- In each pole of a circuit breaker, a short circuit must pull down a hinged steel armature, which trips the breaker. This part leads the magnetic field round the conductor to the armature.
- Datum: the armature's hinge axis. "Behind" is towards the load end, "below" towards the panel.
- Conductor: a flat brass strip, 20 mm wide and 3 mm thick, its underside 25 mm below the axis. The part is riveted under it with two 4 mm rivets, 2 and 14 mm behind the axis.
- A brass bracket, 30.4 mm wide inside, embraces the part and shares the rivets.
- Armature: a flat plate, 7 to 23.5 mm behind the axis, its underside 9 mm below. It turns down by 12° and must then lie flat on the part.
- A 9 N spring, 14 mm behind the axis, holds the armature up. It must stay up at 2,000 A and close by 3,000 A.
- The strip reaches 115 °C. 60,000 a year.

The field needs a steel path under the strip and up both sides of it, so the yoke is a channel. I fold it from 3 mm DC01 in a progressive die: low-carbon steel magnetises easily and lets go again. Zinc protects it.

The channel is 24 mm wide inside, 2 mm clear of the strip on each side. Its inner bend radius of 2 mm leaves a flat exactly as wide as the 20 mm strip. Outside it measures 30 mm, which fits the bracket with 0.2 mm a side.

The tops of the legs are the poles. They slope by 12°, because the armature arrives at that angle, and level poles would touch it only at one edge. At rest the gap grows from 1.7 mm in front to 4.5 mm at the rear.

At 25 mm long, the channel keeps (25 - 2 × 4.1) × 3 = 50 mm² of iron beside its rivet holes and leaves at least 6 mm from each rivet's centre to the ends. The 4.1 mm rivet holes lie on the centre line, clear of the bends.

The model, in OpenSCAD:

```openscad
// Yoke. The armature closes on its sloping poles.

$fn = 96;

SEAT = 19;
RIVETS_U = [-57, -45];
RIVET_D = 4;
YOKE_T = 3;
YOKE_IN = 12;
YOKE_R = 2;
YOKE_U = [-63, -38];
ARMATURE_AT = [-43, 44];
ARMATURE_H = 35;
PULL = 12;

ORIGIN = [0, 0];
eps = 0.1;

function toward(p, length, angle) = p + length * [cos(angle), sin(angle)];

function bearing(p, q) = atan2(q[1] - p[1], q[0] - p[0]);

function turned(p, about, angle) = toward(about, norm(p - about), bearing(about, p) + angle);

function unit(v) = v / norm(v);

// The arc that rounds corner p between its neighbours a and b, counterclockwise.
function rounding(a, p, b, radius, steps = 24) =
    let (
        u = unit(a - p),
        v = unit(b - p),
        half = acos(u * v) / 2,
        centre = p + unit(u + v) * radius / sin(half),
        start = bearing(a, p) - 90
    )
    [for (i = [0 : steps]) toward(centre, radius, start + (180 - 2 * half) * i / steps)];

// A convex polygon, counterclockwise; a corner's third number is its radius.
module outline(corners) {
    n = len(corners);
    xy = [for (c = corners) [c[0], c[1]]];
    polygon([
        for (i = [0 : n - 1])
            each len(corners[i]) == 3
                ? rounding(xy[(i + n - 1) % n], xy[i], xy[(i + 1) % n], corners[i][2])
                : [xy[i]]
    ]);
}

module rounded_rectangle(width, height, r) {
    translate([-width / 2, 0])
        offset(r = r) offset(delta = -r)
            square([width, height]);
}

// A channel of sheet along x, its web's outer face at y = web.
module fold(web, inside, t, r) {
    translate([0, web, 0])
        rotate([0, -90, 0])
            linear_extrude(200, center = true)
                difference() {
                    rounded_rectangle(2 * (inside + t), 200, r + t);
                    translate([0, t])
                        rounded_rectangle(2 * inside, 200, r);
                }
}

YOKE_WEB = SEAT - YOKE_T - ARMATURE_AT[1];
YOKE_REAR = YOKE_U[0] - ARMATURE_AT[0];
YOKE_FRONT = YOKE_U[1] - ARMATURE_AT[0];
PLATE = ARMATURE_H - ARMATURE_AT[1];

// A channel riveted under the brass strip. The origin lies on the armature's hinge axis; x points forward, y up.
module saddle(web, inside, t, r, legs) {
    difference() {
        intersection() {
            linear_extrude(2 * (inside + t + eps), center = true)
                outline(concat([[YOKE_REAR, web - eps], [YOKE_FRONT, web - eps]], legs));
            fold(web, inside, t, r);
        }
        for (u = RIVETS_U)
            translate([u - ARMATURE_AT[0], web - eps, 0])
                rotate([-90, 0, 0])
                    cylinder(d = RIVET_D + 0.1, h = t + 2 * eps);
    }
}

pole = turned([-6, PLATE], ORIGIN, PULL);
x = pole[0];
y = pole[1];

saddle(YOKE_WEB, YOKE_IN, YOKE_T, YOKE_R, [
    [YOKE_FRONT, y - 9, 2],
    [x + 4, y, 1],
    [x, y],
    [YOKE_REAR, y - (x - YOKE_REAR) * tan(PULL), 1]
]);
```
